The tail of a spraying drone holds a live distribution board that needs a lid against rain, drift and sun. Quantity: 600 a year.

Positions are x aft, y from the keel line, z from the rails' underside.
- Deck plates reach x 242 and y ±176; the upper one's top is at z 52.5, with screw heads 2.2 mm high.
- Four M3 threads face fore and aft at x 160.5 and 245.5, y ±55, z 11.5.
- Two rails, 30 mm wide and 50 mm high, enter from the front at y ±135 and end at x 167.
- Two arm stubs, 50 mm thick, leave at 51° to the keel through x 241, y ±185, with their axes at z -5.
- The battery connector, 15 x 32 mm, stands at x 182, y 0, up to z 70.5. A gloved hand must plug it in.
- A battery stands ahead of x 156, within y ±105.
- The battery tray's sides line the rails up to z 46. Their lips span y ±106 to ±120 and end at x 157.5.
- The cover lifts off upward with the arms in place.

It only keeps weather out, so a thin shell is enough. ASA stands sunlight without paint. At 600 a year a vacuum-forming tool is the cheap one, and it asks for one skin, draft and round edges: 2 mm, 1.5° on the walls.

The shell is 91 mm high and about 365 mm wide. Its roof dips into a well round the connector, with flanks leaning 15°. The connector comes up through a 17 x 34 mm window and stands 13.5 mm above the well's floor, where fingers reach it. The deck plate is open below, so rain that passes the window runs onto the live board; a window 84 mm long would leave 26 mm open at each end of the connector. This one leaves 1 mm all round, and a collar of self-adhesive EPDM sponge, 3 mm thick and 6 mm wide, closes that gap. It is stuck to the well's floor round the window and lifts off with the cover. Its hole is 13 x 30 mm with 4 mm corners, 1 mm tight on every side, so it still touches the connector all round if the cover sits a little off centre. The collar is a separate part, and the model lacks it.

Rails and stubs pass the walls through openings cut down to the rim, so that the cover lifts straight off. The arches for the stubs have a 27 mm radius, 2 mm clear. The notches over the rails clear their tops by 0.5 mm. Two ears run forward over the rails to x 127.

Four 3.4 mm holes take the screws. Two round bosses, 25 mm high, stand on the roof.

CAD program (build123d, mm):

```python
"""Rear cover. z counts from the ground; the rails' underside lies at z 395."""

import math
from build123d import *

SIDES = (-1, 1)  # left, right
CLEAR = {3: 3.4, 4: 4.5, 5: 5.5, 6: 6.6}  # clearance holes, ISO 273
RAIL_W = 30
RAIL_H = 50
RAIL_Y, RAIL_Z = 135, 420
RAIL_BOTTOM, RAIL_TOP = RAIL_Z - RAIL_H / 2, RAIL_Z + RAIL_H / 2
RAIL_OUT = RAIL_Y + RAIL_W / 2
SPREAD = 51  # of each arm from the keel line
FRONT_HINGE, REAR_HINGE = (-246, 177, 450), (241, 185, 390)
STUB_SHOULDER = -38
DECK_T = 2.5
TAB_Y = 55
TAB_HOLE = 14
FRONT_TABS, REAR_TABS = (-273.5, -132.5), (160.5, 245.5)
SKIN, SKIN_R, SKIN_DRAFT, RIM_Z = 2, 5, 1.5, 393
COVER_FRONT, COVER_REAR, COVER_TAIL, COVER_WIDE, COVER_WAIST = 158, 248, 140, (192, 184), (158, 151)
COVER_Z, RIDGE_Z, RIDGE_Y, RIDGE_LEAN = 459, 473, (84, 68), 35
EAR_FRONT, EAR_Y, EAR_TOP = 127, (116, 158), 453
WELL_BACK, WELL_Y, WELL_Z, WELL_LEAN, WELL_R = 206, 49, 452, 15, 8
WINDOW_X, WINDOW_L, WINDOW_W, WINDOW_R = 182, 34, 17, 4  # 1 mm clear of the connector all round; a sponge collar, stuck to the well's floor, closes the gap
BOSS_AT, BOSS_D, BOSS_TOP = (195, 154), (35, 28), 484
ARCH_R, NOTCH_GAP, SKIN_SCATTER = 27, 0.5, 0.4


def sin(angle):
    return math.sin(math.radians(angle))


def cos(angle):
    return math.cos(math.radians(angle))


def tan(angle):
    return math.tan(math.radians(angle))


def facing(at, way):
    """A place whose +z points that way: a screw's head stands toward it."""
    return Plane(at, z_dir=way).location


def turned(profile, axis=Axis.Z):
    """A round body from its (radius, length) outline."""
    along_x = axis == Axis.X
    with BuildPart() as body:
        with BuildSketch(Plane.XZ):
            with BuildLine():
                Polyline([(h, r) if along_x else (r, h) for r, h in profile], close=True)
            make_face()
        revolve(axis=axis)
    return body.part


def bores(places, diameter, depth, point=False):
    """Drills at each place, along its -z; a blind hole ends in the drill's point."""
    tip = diameter / 2 / tan(59) if point else 0
    drill = turned([(0, 0), (diameter / 2, 0), (diameter / 2, -depth), (0, -depth - tip)])
    return [place * drill for place in places]


def faceted(planes, inset, radius):
    """A convex body behind (point, outward normal) planes, drawn in by inset, with rounded edges."""
    with BuildPart() as body:
        Box(1600, 1600, 1600)
        for point, normal in planes:
            way = Vector(normal).normalized()
            split(bisect_by=Plane(Vector(point) - way * radius, z_dir=way), keep=Keep.BOTTOM)
        offset(amount=radius - inset)
    return body.part


def wall(a, b, z=RIM_Z, lean=SKIN_DRAFT):
    """The leaning wall that stands on the line a to b and faces to its left."""
    way = Vector(a[1] - b[1], b[0] - a[0], 0).normalized()
    return (a[0], a[1], z), (way.X, way.Y, tan(lean))


def both(*planes):
    """Planes and their twins on the left side."""
    return [((p[0], s * p[1], p[2]), (n[0], s * n[1], n[2])) for p, n in planes for s in SIDES]


ENDS = [(end, side) for end in (-1, 1) for side in SIDES]  # -1 is the front


def hinge_place(end, side):
    """The point on a stub's axis that the brief gives: +x outward, +z up."""
    x, y, z = FRONT_HINGE if end < 0 else REAR_HINGE
    return Plane((x, side * y, z), x_dir=(end * cos(SPREAD), side * sin(SPREAD), 0), z_dir=(0, 0, 1)).location


HINGES = [hinge_place(*corner) for corner in ENDS]


def tab_places(end):
    """The outside foot of each tab that a cover is screwed to, +x outward."""
    return [Pos(x, s * TAB_Y, 0) * Rot(0, 0, 90 - 90 * way) for x, way in zip(FRONT_TABS if end < 0 else REAR_TABS, SIDES) for s in SIDES]


def tab_holes(end):
    return [place * facing((0, 0, TAB_HOLE), (1, 0, 0)) for place in tab_places(end)]


def arches(end):
    """Openings for the stubs, open toward the rim so that the cover lifts off."""
    with BuildPart() as arch:
        with BuildSketch(Plane.YZ.offset(STUB_SHOULDER - 2)):
            Circle(ARCH_R)
            Rectangle(2 * ARCH_R, RAIL_H + 20, align=(Align.CENTER, Align.MAX))
        extrude(amount=20)
    return [place * arch.part for place, (e, _) in zip(HINGES, ENDS) if e == end]


def cover_holes(end):
    """Where the screws' heads sit, on the thickest skin that forming gives"""
    return [Pos(0, 0, RAIL_BOTTOM - DECK_T) * place * Pos(0, 0, SKIN + SKIN_SCATTER) for place in tab_holes(end)]


def cover_inside():
    front, rear = wall((COVER_FRONT, 0), (COVER_FRONT, 1)), wall((COVER_REAR, 1), (COVER_REAR, 0))
    floor = ((0, 0, RIM_Z - 30), (0, 0, -1))
    main = [front, rear, floor, ((0, 0, COVER_Z), (0, 0, 1)), *both(wall(COVER_WAIST, COVER_WIDE), wall(COVER_WIDE, (COVER_REAR, COVER_TAIL)))]
    ridge = [wall((COVER_FRONT + 5, 0), (COVER_FRONT + 5, 1), COVER_Z, 20), rear, ((0, 0, COVER_Z - 12), (0, 0, -1)), ((0, 0, RIDGE_Z), (0, 0, 1)), front,
             *both(wall((COVER_FRONT, RIDGE_Y[0]), (COVER_REAR, RIDGE_Y[1]), RIDGE_Z, RIDGE_LEAN))]
    ear = [wall((EAR_FRONT, 0), (EAR_FRONT, 1)), ((COVER_WIDE[0], 0, 0), (1, 0, 0)), floor, ((0, 0, EAR_TOP), (0, 0, 1)),
           wall((0, EAR_Y[1]), (1, EAR_Y[1])), wall((1, EAR_Y[0] - 1), (0, EAR_Y[0] - 1))]
    well = [((0, 0, WELL_Z), (0, 0, -1)), ((0, 0, RIDGE_Z + 20), (0, 0, 1)), ((EAR_FRONT, 0, 0), (-1, 0, 0)),
            wall((WELL_BACK, 1), (WELL_BACK, 0), WELL_Z, -WELL_LEAN), *both(wall((0, WELL_Y), (1, WELL_Y), WELL_Z, -WELL_LEAN))]
    with BuildPart() as boss:
        add(turned([(0, COVER_Z - 6), (BOSS_D[0] / 2 + 1 - SKIN, COVER_Z - 6), (BOSS_D[1] / 2 - SKIN, BOSS_TOP - SKIN), (0, BOSS_TOP - SKIN)]))
        fillet(boss.edges().filter_by(GeomType.CIRCLE).sort_by(Axis.Z)[-1], SKIN_R - 1 - SKIN)
    right = faceted(ear, SKIN, SKIN_R - 1)
    with BuildPart() as body:
        add(faceted(main, SKIN, SKIN_R))
        add(faceted(ridge, SKIN, SKIN_R))
        add([right, right.mirror(Plane.XZ)])
        add([Pos(BOSS_AT[0], s * BOSS_AT[1], 0) * boss.part for s in SIDES])
        add(faceted(well, -SKIN, WELL_R), mode=Mode.SUBTRACT)
    return body.part


def cover_notches():
    with BuildSketch() as notches:
        with Locations([(EAR_FRONT + 15, s * (RAIL_OUT + NOTCH_GAP - 20)) for s in SIDES]):
            RectangleRounded(50, 40, 6.5)
    return notches.sketch


def cover_window():
    with BuildSketch() as window:
        with Locations((WINDOW_X, 0)):
            RectangleRounded(WINDOW_W, WINDOW_L, WINDOW_R)
    return window.sketch


inside = cover_inside()
with BuildPart() as part:
    add(inside)
    offset(amount=SKIN)
    add(inside, mode=Mode.SUBTRACT)
    split(bisect_by=Plane.XY.offset(RIM_Z))
    add(arches(1), mode=Mode.SUBTRACT)
    extrude(Plane.XY.offset(RAIL_TOP + NOTCH_GAP) * cover_notches(), -2 * RAIL_H, mode=Mode.SUBTRACT)
    extrude(Plane.XY.offset(WELL_Z + 1) * cover_window(), -SKIN - 2, mode=Mode.SUBTRACT)
    add(bores([place * Pos(0, 0, 1) for place in cover_holes(1)], CLEAR[3], SKIN + 2), mode=Mode.SUBTRACT)

result = part.part
```
